- Closes the back of a servo drive and hangs it flat on a cabinet wall with M6 screws.
- Seen from the front, measured left from the case's right edge and up from its bottom. The drive is 108 wide and 248 high.
- Heat sink: M3 threads at 81.5 and 100 left, 32 and 224 up.
- Plastic side cover: M3 inserts at 7 left; 12, 124 and 236 up.
- A fan stands out from the left side to 138, between 41 and 167 up.
- The wall screws' places are free, but a straight driver must reach each from the front with the drive in place.
- Room: from 15 below the case to 30 above it.
- It carries 3.8 kg, with the weight about 100 mm off the wall.
- Nothing may stand proud towards the wall.
- 10,000 a year.

A driver can reach the wall above the case, and to the left of it below the fan. So the plate gets an ear 46 wide and 15 high on top with two slots 32 apart, and a foot 22 wide and 20 high at the lower left, with its slot 120 from the right edge.

The foot's slot is open downward and sits on its screw, which takes the 37 N of weight. The upper slots are open upward; their screws go in last and stop the drive from tipping. That takes only about 37 × 100 / 246 = 15 N.

It is a flat part with holes, so I stamp it from 3 mm 5052 sheet. The thickness lets the seven M3 heads sink flush in countersinks 6.8 across, with metal left under them. The heat sink's screws lie 32 from the bottom but 24 from the top, so the plate fits only one way up.

CAD program (CadQuery, mm):

```python
"""Back plate. Lies flat, with the face that meets the cabinet wall at z = 0."""

import cadquery as cq

DRIVE_H = 248
CASE_W = 77
SINK_W = 31
SINK_BASE = 9
SINK_X = -CASE_W - SINK_W
PLATE_T, PLATE_RIGHT = 3, -0.5
HANGER_X, HANGER_W, HANGER_H, HANGER_PITCH, HANGER_SLOT = -34.5, 46, 15, 32, 7  # two M6 wall screws
FOOT_X, FOOT_W = SINK_X - 12, 20  # lower ear, whose slot sits on a third M6 wall screw
PLATE_SCREWS = [(x, z) for x in (-100, -CASE_W - SINK_BASE / 2) for z in (32, DRIVE_H - 24)]  # uneven, so that it fits one way up
COVER_SCREWS = [(-7, z) for z in (12, DRIVE_H / 2, DRIVE_H - 12)]
CLEAR = {3: 3.4, 4: 4.5, 5: 5.5}


def back_plate_blank():
    left, right, top = HANGER_X - HANGER_W / 2, HANGER_X + HANGER_W / 2, DRIVE_H + HANGER_H
    toe = FOOT_X - FOOT_W / 2
    hanger = cq.selectors.BoxSelector((left - 2, DRIVE_H - 2, -1), (right + 2, top + 2, PLATE_T + 1))
    body = (
        cq.Workplane("XY")
        .polyline([(toe, 0), (PLATE_RIGHT, 0), (PLATE_RIGHT, DRIVE_H), (right, DRIVE_H), (right, top),
                   (left, top), (left, DRIVE_H), (SINK_X, DRIVE_H), (SINK_X, FOOT_W), (toe, FOOT_W)])
        .close()
        .extrude(PLATE_T)
    )
    body = body.edges("|Z").edges(-hanger).fillet(2)
    body = body.edges("|Z").edges(hanger).fillet(1.5)
    slots = (
        cq.Workplane("XY")
        .pushPoints([(HANGER_X + s * HANGER_PITCH / 2, top) for s in (-1, 1)] + [(FOOT_X, 0)])
        .slot2D(2 * HANGER_H - 6, HANGER_SLOT, 90)
        .extrude(PLATE_T)
    )
    return body.cut(slots)


COUNTERSINK_D = 6.8  # ISO 10642 M3

result = (
    back_plate_blank()
    .faces("<Z")
    .workplane(origin=(0, 0, 0))
    .pushPoints([(x, -z) for x, z in PLATE_SCREWS + COVER_SCREWS])  # seen from below, y runs down
    .cskHole(CLEAR[3], COUNTERSINK_D, 90)
)
```
